Close the rear of a 60 mm robot joint over its drive board, and take away the board's heat. Distances run rearward from the housing's rear rim, and angles counter-clockwise as seen from the front.

- The rim is 60 mm outside and 55.4 mm inside. It has sixteen notches at a 22.5 degree pitch, the first at 11.25 degrees. Each is 2 mm deep and 4.4 mm wide at its floor, with flanks at 30 degrees to the axis. The floors run inward to a bore of 52.5 mm, and may be tapped.
- Board: 49.4 mm across, top at 0.9 mm, with parts up to 2 mm high.
- Above the power transistors, the cover's inner face must lie at 3.2 mm, to squeeze a thermal pad.
- A connector, 13.6 mm (radial) × 5.2 mm, stands through the cover, centred 17.8 mm out at −36 degrees.
- Four screw heads, 3 mm across, lie at 27.3 mm radius, at 56.25, 123.75, 236.25 and 303.75 degrees, ending 0.5 mm ahead of the rim.
- Nothing may stand outside 60 mm. The cover must come off for service. 1,500 a year.

The cover is both lid and heat sink, so it is aluminium 6061-T6, black anodised to radiate better. It is turned as a cup with a flange.

The cup is 52 mm outside and 50.2 mm inside, 0.4 mm clear of the board. Its end is 0.8 mm thick, with the inner face at 3.2 mm for the pad.

A full flange would collide with the rim, so it is milled away to six lugs that drop into notches. Their flanks slope like the notches', with 0.1 mm of play a side. The lugs fill the rim's depth and add no diameter.

Each lug takes an M1.6 screw at a radius of 27.8 mm. The heads are sunk 1.2 mm, leaving 0.8 mm of metal under them.

A slot 6.6 mm wide, open to the edge, gives the connector 0.7 mm a side. Four shallow scoops in the skirt clear the screw heads beside it.

CAD program (FreeCAD, mm):

```python
"""Rear cover. Z is the joint's axis and points forward; the housing's rear rim is at z = -51.5, so rearward is -Z."""

import math
import FreeCAD as App
import Part
from FreeCAD import Vector

edge = 0.2
small_clear = 1.8
body_d = 60
rim_z = -51.5
cover_z = -55.5
notch_count, notch_w, notch_flank, notch_z = 16, 4.4, 30, -49.5
flank_run = (notch_z - rim_z) * math.tan(math.radians(notch_flank))
notch_angles = [(k + 0.5) * 360 / notch_count for k in range(notch_count)]
lug_angles = [notch_angles[k] for k in (0, 4, 7, 8, 12, 15)]
rim_bore, lug_play, lug_root_r, lug_screw_r, lug_bore, lug_sink = 55.4, 0.1, 1, 27.8, 3.2, 1.2
stator_d = 50
plate_screw_r, plate_head_room, plate_head_h = 27.3, 3.4, 1.8
plate_screw_angles = [notch_angles[k] for k in (2, 5, 10, 13)]
drive_turn = -36  # the board and its connector point this way
cover_d, skirt_d, cover_bore, cover_t, cover_edge, cover_slot_w = 52, 52.4, 50.2, 0.8, 0.6, 6.6
plug_x = 17.8
plug_l = 13.6
plug_w = 5.2


def around(r, angles, z=0):
    """Places on a circle, each with its X pointing outward."""
    return [App.Placement(Vector(0, 0, 0), App.Rotation(Vector(0, 0, 1), a))
            * App.Placement(Vector(r, 0, z), App.Rotation()) for a in angles]


def placed(shape, places):
    """A copy of the shape at each place."""
    return [shape.transformed(place.toMatrix()) for place in places]


lug_half = notch_w / 2 + flank_run - lug_play
lug_flank_x = rim_bore / 2 - 0.2  # the slanted flanks run from here to the rim
cover_floor_z = cover_z + cover_t
cover_slot_x = plug_x - plug_l / 2 - (cover_slot_w - plug_w) / 2
cover_slot_r = 1.6
cover_h = notch_z - cover_z
lug_h = notch_z - rim_z

cover_outside = [
    (0, notch_z),
    (body_d / 2, notch_z),
    (body_d / 2, rim_z + edge),
    (body_d / 2 - edge, rim_z),
    (cover_d / 2, rim_z),
    (cover_d / 2, cover_z + cover_edge),
    (cover_d / 2 - cover_edge, cover_z),
    (0, cover_z),
]
points = [Vector(r, 0, z) for r, z in cover_outside]
cover = Part.Face(Part.makePolygon(points + points[:1])).revolve(Vector(0, 0, 0), Vector(0, 0, 1), 360)

# skirt and lugs; the skirt's seam is turned into the first lug
skirt = Part.makeCylinder(skirt_d / 2, cover_h, Vector(0, 0, cover_z))
skirt = skirt.rotated(Vector(0, 0, 0), Vector(0, 0, 1), lug_angles[0])
lug_l = body_d - stator_d
lug = Part.makeBox(lug_l, 2 * lug_half, cover_h, Vector(-lug_l / 2, -lug_half, cover_z))
outline = skirt.multiFuse(placed(lug, around(body_d / 2, lug_angles))).removeSplitter()
roots = [e for e in outline.Edges
         if e.BoundBox.ZLength > cover_h / 2
         and abs(math.hypot(e.CenterOfMass.x, e.CenterOfMass.y) - skirt_d / 2) < 0.01]
outline = outline.makeFillet(lug_root_r, roots)
cover = cover.common(outline).removeSplitter()

# flanks to match the rim's notches
flank_places = [place * App.Placement(Vector(0, k * lug_half, 0), App.Rotation())
                for place in around(lug_flank_x, lug_angles) for k in (1, -1)]
flank = Part.Face(Part.makePolygon([
    Vector(0, -flank_run, notch_z),
    Vector(0, flank_run, notch_z),
    Vector(0, 0, rim_z),
    Vector(0, -flank_run, notch_z),
])).extrude(Vector(lug_l, 0, 0))
flank_end = Part.makeCone(0, flank_run, lug_h, Vector(0, 0, rim_z))
cover = cover.cut(placed(flank, flank_places)).removeSplitter()
cover = cover.cut(placed(flank_end, flank_places)).removeSplitter()

cover = cover.cut(Part.makeCylinder(cover_bore / 2, notch_z - cover_floor_z, Vector(0, 0, cover_floor_z)))

# lug screws, sunk from the rear
lug_places = around(lug_screw_r, lug_angles, rim_z)
cover = cover.cut(placed(Part.makeCylinder(small_clear / 2, lug_h), lug_places))
cover = cover.cut(placed(Part.makeCylinder(lug_bore / 2, lug_sink), lug_places))

# room for the four screw heads
head = Part.makeCylinder(plate_head_room / 2, plate_head_h, Vector(0, 0, -plate_head_h))
cover = cover.cut(placed(head, around(plate_screw_r, plate_screw_angles, notch_z)))

# slot for the plug
slot = Part.makeBox(2 * plug_l, cover_slot_w, cover_h, Vector(cover_slot_x, -cover_slot_w / 2, cover_z))
slot = slot.makeFillet(cover_slot_r, [e for e in slot.Edges if e.BoundBox.ZLength > cover_h / 2])
cover = cover.cut(slot.rotated(Vector(0, 0, 0), Vector(0, 0, 1), drive_turn))

result = cover.removeSplitter()
Part.show(result)
```
